This carriage joins a ball nut, two guide blocks and a spindle unit. 300 a year, clean air. Datum: screw axis; x toward the rails' wall, y along travel, z up.

- Guide blocks: faces at x 0, z ±35, 27 wide; M3 on 20 squares, 4 deep. Wall at x 12.
- Nut: body 18 x 23, flange 31 x 5 with flats 20 apart, four M3 on a 25 circle at ±30° from vertical. It must find the screw's axis itself. Thrust 1,340 N at peak.
- Spindle bracket: seat at x -16; M4 at y ±27, z 30.5 and 44.5; 4 mm dowels between them. It must stand upright.
- Motor shelf: same seat, M4 at y ±20, z -35. It holds the earth lead; carriage and spindle are earthed from it through the seat at x -16.
- Pulley with belt: reaches x -12.3 at z 16 to 23; the belt goes on from 8 below.
- Flag, underneath: M3 at x -10, y 0 and 20.
- Bumpers 135 apart, at x -5, z ±21.5; 70 travel.

Bumpers 135 mm apart and 70 mm of travel allow 65 mm of length; I take 64. Guide faces and spindle seat fix the plate at 16 mm, and 100 mm of height covers both blocks.

The nut sits half in the plate and half in an 11 mm belly toward the wall, which clears it by 1 mm. Its bore is 18.5 mm, so the nut can shift before its flange is tightened. That leaves only 1.75 mm of metal on the wall side; thrust goes through the flange and four M3 screws, 335 N each, not through that skin. A notch at the end hides flange and heads from the screw block.

The belly's lower edge rests on the lower block's side and squares the spindle; it is milled in one clamping with the block seats. A groove 5.5 mm deep, from z 8 to 25.5, clears the pulley and lets the belt in. I mill it from 6061 bar and anodise it, with the whole seat at x -16 masked: an anodised face would insulate, and earth has to pass there from the shelf to the spindle bracket.

The model, in CadQuery:

```python
"""Carriage. Origin on the ball screw's axis, in the plane of the guide blocks."""

import math
import cadquery as cq

SIDES = (1, -1)
CORNERS = ((1, 1), (-1, 1), (-1, -1), (1, -1))


def span(size, middle=0):
    return middle - size / 2, middle + size / 2


def four(width, length, u=0, v=0):
    return [(u + a * width / 2, v + b * length / 2) for a, b in CORNERS]


def circle_of(d, count, start=0, u=0, v=0):
    turns = [math.radians(start + 360 * k / count) for k in range(count)]
    return [(u + d / 2 * math.cos(t), v + d / 2 * math.sin(t)) for t in turns]


def shifted(points, u, v):
    return [(a + u, b + v) for a, b in points]


PITCH = {2: 0.4, 2.5: 0.45, 3: 0.5, 4: 0.7, 5: 0.8}
CLEAR = {2: 2.4, 2.5: 2.9, 3: 3.4, 4: 4.5, 5: 5.5, 6: 6.6}
COUNTERBORE = {2.5: 5.5, 3: 6.5, 4: 8, 5: 10}
DOWEL_D = 4
DOWEL_DEEP = 6.5
REAM_STOCK = 0.2
WALL_X = 50
RAIL_SINK = 1
GUIDE_W = 27
GUIDE_H = 13
GUIDE_PITCH = 20
RAIL_X = WALL_X + RAIL_SINK
RAIL_SPREAD = 70
SCREW_X = RAIL_X - GUIDE_H
SCREW_Z = 85
CARRIAGE_L, CARRIAGE_H, CARRIAGE_T, BELLY_T, BELLY_H, GUIDE_GRIP = 64, 100, 16, 11, 34, 7
NUT_D = 18
NUT_SEAT = 18
NUT_BORE = NUT_D + 0.5  # the nut centres itself on the screw before its flange is tightened
NUT_SCREWS = circle_of(25, 2, 60) + circle_of(25, 2, 120)
FLAG_SCREWS = [(-8, y) for y in (0, 20)]
HOME_X = 36
BRACKET_Z, HOUSING_Z = 111, 134
EAR_Y, EAR_Z = 27, span(14, (BRACKET_Z + HOUSING_Z) / 2)
EAR_SCREWS, EAR_DOWELS = [(s * EAR_Y, z) for s in SIDES for z in EAR_Z], [(s * EAR_Y, sum(EAR_Z) / 2) for s in SIDES]
PULLEY_Z = 93
PULLEY_ROOM, PULLEY_ROOM_Z = 5.5, (PULLEY_Z, 110.5)  # the carriage's groove for the large pulley; under the teeth it takes the belt upright, on its way on
SHELF_SCREWS = [(s * 20, 50) for s in SIDES]


def block(x, y, z):
    return cq.Workplane("XY", origin=(x[0], y[0], z[0])).box(
        x[1] - x[0], y[1] - y[0], z[1] - z[0], centered=False
    )


def blind(workplane, d, depth, core, core_depth):
    """Blind holes along the workplane's normal, on a core hole that ends in the drill's point."""
    hole = (
        cq.Workplane("XZ")
        .polyline([
            (0, 0),
            (d / 2, 0),
            (d / 2, depth),
            (core / 2, depth),
            (core / 2, core_depth),
            (0, core_depth + 0.3 * core),
        ])
        .close()
        .revolve(360, (0, 0), (0, 1))
        .val()
    )
    return workplane.eachpoint(lambda place: hole.moved(place), True)


def tap(workplane, d, depth):
    """Blind tapped holes: the core hole runs three pitches past the thread."""
    return blind(workplane, d, depth, d - PITCH[d], depth + 3 * PITCH[d])


def ream(workplane, d, depth):
    """Blind reamed holes: the drill runs on past the reamer."""
    return blind(workplane, d, depth, d - REAM_STOCK, depth + 1)


GUIDE_SCREWS = [p for z in span(RAIL_SPREAD) for p in four(GUIDE_PITCH, GUIDE_PITCH, 0, z)]

length, recess = span(CARRIAGE_L), span(BELLY_H)
back = cq.Workplane("YZ", origin=(-CARRIAGE_T, 0, 0))
nut_face = cq.Workplane("XZ", origin=(0, NUT_SEAT, 0))
underside = cq.Workplane("XY", origin=(0, 0, -CARRIAGE_H / 2))

carriage = (
    block((-CARRIAGE_T, 0), length, span(CARRIAGE_H))
    .union(block((0, BELLY_T), (length[0], NUT_SEAT), ((GUIDE_W - RAIL_SPREAD) / 2, recess[1])))  # its lower edge lies on the lower guide block's datum face and squares the spindle
    .cut(block((-CARRIAGE_T, BELLY_T), (NUT_SEAT, length[1]), recess))
    .cut(block((-CARRIAGE_T, PULLEY_ROOM - CARRIAGE_T), length, [z - SCREW_Z for z in PULLEY_ROOM_Z]))
    .cut(cq.Workplane("XZ", origin=(0, length[1], 0)).circle(NUT_BORE / 2).extrude(CARRIAGE_L))
    .cut(tap(nut_face.pushPoints(NUT_SCREWS), 3, 7))
    .cut(back.pushPoints(GUIDE_SCREWS).circle(CLEAR[3] / 2).extrude(CARRIAGE_T))
    .cut(back.pushPoints(GUIDE_SCREWS).circle(COUNTERBORE[3] / 2).extrude(CARRIAGE_T - GUIDE_GRIP))
    .cut(back.pushPoints(shifted(EAR_SCREWS + SHELF_SCREWS, 0, -SCREW_Z)).circle(4 / 2).extrude(CARRIAGE_T))
    .cut(ream(back.pushPoints(shifted(EAR_DOWELS, 0, -SCREW_Z)), DOWEL_D, DOWEL_DEEP))
    .cut(tap(underside.pushPoints(shifted(FLAG_SCREWS, HOME_X - SCREW_X, 0)), 3, 6))
)

result = carriage
```
